Two plates a year are needed as the top of a milling machine's bed, on a ladder of 80 mm square steel tubes: long ones at y = ±450 mm, cross ones at x = 0, ±580 and ±1,160 mm from the plate's centre. Columns with 300 mm square feet stand at (±690, ±450), each on six M10 screws at ±125 along x and 0, ±125 along y, with two 10 mm dowels; spare seats with eight M10 lie at (0, ±450). Lanes run at y = 0 and ±150, and at the +x end each takes M8 screws at x = 957 and 983 (15 either side of lane + 40), 992 and 1,048 (28 either side of lane − 40), and 1,134 and 1,166 (32 either side of lane − 40), the other end being turned by 180°; each drive pushes with up to 2.6 kN in the cut and 6.8 kN against its stop, and small M4 to M6 screws hold switches, cables and earth leads. Rail bars of 80 × 12 mm, 1,840 mm long, are welded on along the lanes, and a 5 mm steel pad on each end, from x = 925 to 1,065, under the drives' feet. Through these feet and the pad, 6 mm dowels go 10 mm into the plate, in each lane at x = 957 and 983 (on lane + 40) and at x = 977 (28 either side of lane − 40).

The plate ties columns and drives together, so I make it one piece of S235, which welds readily to the tubes. The column feet reach y = ±600 and the last drive screws x = 1,166. A plate of 2,600 × 1,250 mm holds both, with room at the ends for cables.

The deepest holes set the thickness. An M10 thread 18 mm deep needs a drill that ends about 22.6 mm down, so 25 mm of plate keeps it blind with 2.4 mm left. The tubes leave spans of 500 mm between their faces along the bed.

The outline is laser cut with 5 mm corners. The plate is then welded to its tubes, rail bars and pads, stress relieved and pressed flat, and the bars and pads are milled and ground. Only then are the holes drilled and tapped, as the welding would shift them and the heat would scale their threads. The dowel holes wait until columns and drives are aligned and screwed down, and are reamed through all that they pin. The plate weighs about 638 kg, so it is handled by crane.

The part in CadQuery (millimetres):

```python
"""Bed plate."""

import math
import cadquery as cq

PITCH = {4: 0.7, 5: 0.8, 6: 1, 8: 1.25, 10: 1.5, 12: 1.75, 16: 2}  # metric coarse
TAP_DEPTH = {4: 10.5, 5: 10, 6: 12.5, 8: 17, 10: 18}
BED_L, BED_W, BED_T = 2600, 1250, 25
DRIVE_PAD_T = 5
BEAM_Y = 450
COLUMN_X = 690
COLUMN_GRID = 125
PLATE_R = 5
COLUMN_PLATE = 14.5
COLUMN_DOWEL_D = 10  # two in each foot
LANE = 150
LANES = {"near": -LANE, "middle": 0, "far": LANE}
SCREW_Y = 40
BRACKET_X = 1015
BRACKET_FOOT_T = 15
BRACKET_SCREWS = (-23, 33)
BRACKET_DOWEL_X = -38
BRACKET_SCREW_Y = 28
DOWEL_D, DOWEL_L = 6, 30
DOWEL_DEEP = DOWEL_L - BRACKET_FOOT_T - DRIVE_PAD_T
SUPPORT_X = 925
SUPPORT_SCREWS, SUPPORT_SCREW_Y = (32, 58), 15  # four M8, with a dowel between each pair, take the buffer's load
SWITCH_X = 915
SWITCH_Y = -60
SWITCH_HOLES = (0, 13)
PLATE_X = 1080
PLATE_SCREWS, PLATE_SCREW_Y = (54, 86), 32
EARTH = (BED_L / 2, 220, -BED_T / 2)  # an earth screw in each end of the bed plate
CABLE_Y = 290
CABLE_CLIP_X = (500, 900, 1220)
CLIP_SCREW = 13
CHAIN_X = 365
CHAIN_Y = 86
CHAIN_SCREWS = ((-30, -8.5), (-30, 8.5))
CHAIN_CLIP = -56


def drilled(d, depth):
    """A blind hole along -z that ends in the drill's point."""
    tip = depth + d / 2 * math.tan(math.radians(20))
    return (
        cq.Workplane("XZ")
        .polyline([(0, 0), (d / 2, 0), (d / 2, -depth), (0, -tip)])
        .close()
        .revolve(360, (0, 0), (0, 1))
    )


def tapped(d):
    """A blind tapped hole along -z, drilled two pitches deeper."""
    depth = TAP_DEPTH[d]
    thread = cq.Workplane("XY").circle(d / 2).extrude(-depth)
    return drilled(d - PITCH[d], depth + 2 * PITCH[d]).union(thread)


def grid(w, h, x=0, y=0):
    return [(x + i * w / 2, y + j * h / 2) for i, j in ((-1, -1), (1, -1), (1, 1), (-1, 1))]


def at_each(hole, places):
    """Copies of a hole at places on the top of the bed."""
    return cq.Workplane("XY").pushPoints(places).eachpoint(lambda loc: hole.val().moved(loc))


ENDS = {"A": 1, "B": -1}  # the drives of group B are those of group A, turned end for end
COLUMN_HOLES = [(i * COLUMN_GRID, j * COLUMN_GRID) for i in (-1, 1) for j in (-1, 0, 1)]
COLUMN_DOWELS = [(0, side * COLUMN_GRID) for side in (-1, 1)]
SPARE_SEATS = [(0, side * BEAM_Y) for side in (-1, 1)]
COLUMNS = grid(2 * COLUMN_X, 2 * BEAM_Y)
BRACKET_HOLES = [(x, side * BRACKET_SCREW_Y) for x in BRACKET_SCREWS for side in (-1, 1)]
BRACKET_DOWELS = [(BRACKET_DOWEL_X, side * BRACKET_SCREW_Y) for side in (-1, 1)]
PLATE_HOLES = [(x, side * PLATE_SCREW_Y) for x in PLATE_SCREWS for side in (-1, 1)]
SUPPORT_HOLES = [(x, side * SUPPORT_SCREW_Y) for x in SUPPORT_SCREWS for side in (-1, 1)]
SUPPORT_DOWELS = [(x, 0) for x in SUPPORT_SCREWS]
CHAIN_AT = cq.Vector(CHAIN_X, LANE + CHAIN_Y)
BED_CLIPS = [(CHAIN_X + CHAIN_CLIP, CHAIN_AT.y)] + [(x, CABLE_Y) for x in CABLE_CLIP_X]


def in_lanes(points, x, y):
    """Places on one end of the bed of a pattern that each of its three drives has."""
    return [(x + u, lane + y + v) for lane in LANES.values() for u, v in points]


def both_ends(points):
    return [(way * x, way * y) for way in ENDS.values() for x, y in points]


def round_each(centres, points):
    return [(x + u, y + v) for x, y in centres for u, v in points]


SWITCH_SCREWS = both_ends(in_lanes([(x, 0) for x in SWITCH_HOLES], SWITCH_X, SWITCH_Y))
DRIVE_PAD_HOLES = in_lanes(BRACKET_HOLES, BRACKET_X, -SCREW_Y) + in_lanes(SUPPORT_HOLES, SUPPORT_X, SCREW_Y)
DRIVE_PAD_DOWELS = in_lanes(BRACKET_DOWELS, BRACKET_X, -SCREW_Y) + in_lanes(SUPPORT_DOWELS, SUPPORT_X, SCREW_Y)
BED_TAPS = {
    4: SWITCH_SCREWS + [(CHAIN_AT.x + x, CHAIN_AT.y + y) for x, y in CHAIN_SCREWS],
    5: [(x, y - CLIP_SCREW) for x, y in BED_CLIPS],
    8: both_ends(DRIVE_PAD_HOLES + in_lanes(PLATE_HOLES, PLATE_X, -SCREW_Y)),
    10: round_each(COLUMNS, COLUMN_HOLES) + round_each(SPARE_SEATS, COLUMN_HOLES + COLUMN_DOWELS),
}
BED_DOWELS = {(DOWEL_D, DOWEL_DEEP): both_ends(DRIVE_PAD_DOWELS), (COLUMN_DOWEL_D, DOWEL_L - COLUMN_PLATE): round_each(COLUMNS, COLUMN_DOWELS)}  # by diameter and depth

plate = cq.Workplane("XY").rect(BED_L, BED_W).extrude(-BED_T).edges("|Z").fillet(PLATE_R)
for d, places in BED_TAPS.items():
    plate = plate.cut(at_each(tapped(d), places))
for size, places in BED_DOWELS.items():
    plate = plate.cut(at_each(drilled(*size), places))
for way in ENDS.values():
    earth = tapped(6).rotate((0, 0, 0), (0, 1, 0), way * 90)
    plate = plate.cut(earth.translate((way * EARTH[0], way * EARTH[1], EARTH[2])))

result = plate
```
